To set how fast a cylinder's chamber empties, a user turns this needle with a screwdriver through an 8 mm hole in a plastic cover. Depths count from the flat top of an aluminium cap: M14 × 1 thread to 13 mm, a 12 mm bore from 15.8 to 33.5 mm, the edge of an 8 mm outlet at 34.2 mm, and an 8 mm air inlet from the side, centred 29 mm deep. Under the cover a steel plate lies on the cap's top; it lets the screwdriver through a notch 7 mm wide and must keep the needle from coming out, and an O-ring of 9.5 × 1.5 mm has to seal the bore above the inlet at every setting. Air reaches 8 bar or more, and the yearly need is 1,200.

The needle has to throttle finely, seal at every setting and stay captive. It is turned from free-cutting brass C360, which takes a clean fine thread and runs well in aluminium.

The M14 head is 5.5 mm long. Fully open it touches the plate; shut, it lies 5.5 to 11 mm deep, 2 mm short of the thread's end. That gives 5.5 turns.

The cone slopes 20° a side, from 9 mm down to 5.5 mm, and opens the 8 mm outlet by about 8 mm² a turn. Above it, the 9 mm stem leaves a passage for air from the side inlet.

The O-ring sits 17.5 mm below the head's top, so it moves between 17.5 and 23 mm deep and stays in the plain bore. Its 9.6 mm groove leaves 1.2 mm for the 1.5 mm cord. The slot is 1.2 mm wide and 2 mm deep.

The part in build123d (millimetres):

```python
"""Cushion needle."""

import math
from build123d import *

SQUARE = 130
HALF = SQUARE / 2
DRILL_POINT = 140
M14_FINE = (14, 1, 13)
COVER_THICK = 0.3
COVER_Z = HALF - COVER_THICK
PLATE_THICK = 4
STEP_Z = COVER_Z - PLATE_THICK
NEEDLE_BORE = 12
NEEDLE_DEEP = 33.5
NEEDLE_SEAT = 8
NEEDLE_TRAVEL = 5.5
NEEDLE_RING_Z = -17.5
NEEDLE_HEAD, NEEDLE_SHANK, NEEDLE_STEM, NEEDLE_TIP = 5.5, 20, 9, 5.5  # when shut, the head is still clear of the thread's run-out
NEEDLE_GROOVE, NEEDLE_SLOT, NEEDLE_CONE = (9.6, 2.1), (1.2, 2), 20
SEAT_Z = STEP_Z - NEEDLE_DEEP - (NEEDLE_BORE - NEEDLE_SEAT) / 2 / math.tan(math.radians(DRILL_POINT / 2))
BELOW = (Align.CENTER, Align.CENTER, Align.MAX)


def tan(degrees):
    return math.tan(math.radians(degrees))


def polygon(points, mode=Mode.ADD):
    """Draws the points in the open sketch, anticlockwise whichever way they are listed."""
    area = sum(a[0] * b[1] - a[1] * b[0] for a, b in zip(points, [*points[1:], points[0]]))
    return Polygon(*(points if area > 0 else points[::-1]), align=None, mode=mode)


def turned(points, axis=Axis.Z):
    """A round body: points are (radius, z) about Z, or (x, radius) about X."""
    with BuildPart() as body:
        with BuildSketch(Plane.XZ):
            polygon(points)
        revolve(axis=axis)
    return body.part


def needle_profile():
    """The outside as (radius, z) from the tip up, without the O-ring's groove; the head's top is at z = 0."""
    shut = SEAT_Z - (STEP_Z - NEEDLE_TRAVEL)
    on_cone = lambda d: (d / 2, shut + (d - NEEDLE_SEAT) / 2 / tan(NEEDLE_CONE))
    shank, head = NEEDLE_BORE / 2 - 0.04, M14_FINE[0] / 2
    return [on_cone(NEEDLE_TIP), on_cone(NEEDLE_STEM), (NEEDLE_STEM / 2, -NEEDLE_SHANK), (shank - 0.4, -NEEDLE_SHANK), (shank, 0.4 - NEEDLE_SHANK),
            (shank, -NEEDLE_HEAD), (head - 0.7, -NEEDLE_HEAD), (head, 0.7 - NEEDLE_HEAD), (head, 0)]


outside = needle_profile()
with BuildPart() as needle:
    add(turned([(0, outside[0][1]), *outside, (0, 0)]))
    with BuildSketch(Plane.XZ):
        with Locations((NEEDLE_GROOVE[0] / 2, NEEDLE_RING_Z)):
            Rectangle(NEEDLE_BORE, NEEDLE_GROOVE[1], align=(Align.MIN, Align.CENTER))
    revolve(axis=Axis.Z, mode=Mode.SUBTRACT)
    Box(2 * M14_FINE[0], *NEEDLE_SLOT, align=BELOW, mode=Mode.SUBTRACT)

result = needle.part
```
